A cleaning robot's tall upper cover must come off after four screws from outside, while the lower cover stays in place. At each of the four points a piece has to join them.

- Datum: the lower cover's flat top and the axis of an M6 screw that goes down through it into the frame; x points outward.
- The screw passes a 10 mm steel sleeve, level with the plastic, in a 10.5 mm hole. The piece must hold the plastic down there.
- The upper cover's screw is level, 25 mm up. It has an M6 thread, and its 8 mm shoulder seats at x = 22 mm and ends at 32 mm, with the cover's wall just under its head.
- The upper cover's foot is notched 36 mm wide round the piece.
- Load: 250 N upward at that wall, when someone pushes hard on the handle.
- Damp air; 800 a year.

One level screw and one upright screw call for an angle. I cut it by laser from 5 mm S235 and bend it once, with an inner radius of 5 mm. It is 30 mm wide, which leaves 3 mm on each side in the notch.

The foot has a 6.6 mm hole and lies on both sleeve and plastic. The screw draws it hard onto the steel sleeve, so the joint stays tight though the plastic creeps, and the foot's rim holds the lower cover down. The upright's outer face stands at 22 mm, where the shoulder seats. It is tapped M6 through its 5 mm, so no nut is needed where no hand can reach.

The wall pulls about 30 mm from the foot's screw. 250 N make 7.5 N m, and beside the hole that is 77 MPa, a third of the steel's yield. Zinc plating follows the tapping.

The part in OpenSCAD (millimetres):

```openscad
// Bracket for the upper cover, the tower. The screw from above draws its foot down on the steel sleeve, and so holds the lower cover; its upright takes the upper cover's level screw.

$fn = 96;

BRACKET_T = 5;
BRACKET_WIDE = 30;
BRACKET_LEG = 22;
BRACKET_BEND = 5;  // inner radius
TOWER_SCREW_UP = 25;
eps = 0.01;

// Points on an arc of radius r about c, from angle a0 to a1.
function arc(c, r, a0, a1, n = $fn / 4) =
    [for (i = [0:n]) let (a = a0 + (a1 - a0) * i / n) c + r * [cos(a), sin(a)]];

module bore(d, z0, z1) {
    translate([0, 0, z0 - eps])
        cylinder(d = d, h = z1 - z0 + 2 * eps);
}

// The section of the bent sheet: foot along x, upright along y.
module folded() {
    outer = BRACKET_BEND + BRACKET_T;
    centre = [BRACKET_LEG - outer, outer];
    top = TOWER_SCREW_UP + 10;
    polygon(concat(
        [[-10, 0]],
        arc(centre, outer, -90, 0),
        [[BRACKET_LEG, top], [BRACKET_LEG - BRACKET_T, top]],
        arc(centre, BRACKET_BEND, 0, -90),
        [[-10, BRACKET_T]]
    ));
}

difference() {
    rotate([90, 0, 0])
        linear_extrude(BRACKET_WIDE, center = true)
            folded();
    bore(6.6, 0, BRACKET_T);
    translate([0, 0, TOWER_SCREW_UP])
        rotate([0, 90, 0])
            bore(6, BRACKET_LEG - BRACKET_T, BRACKET_LEG);
}
```
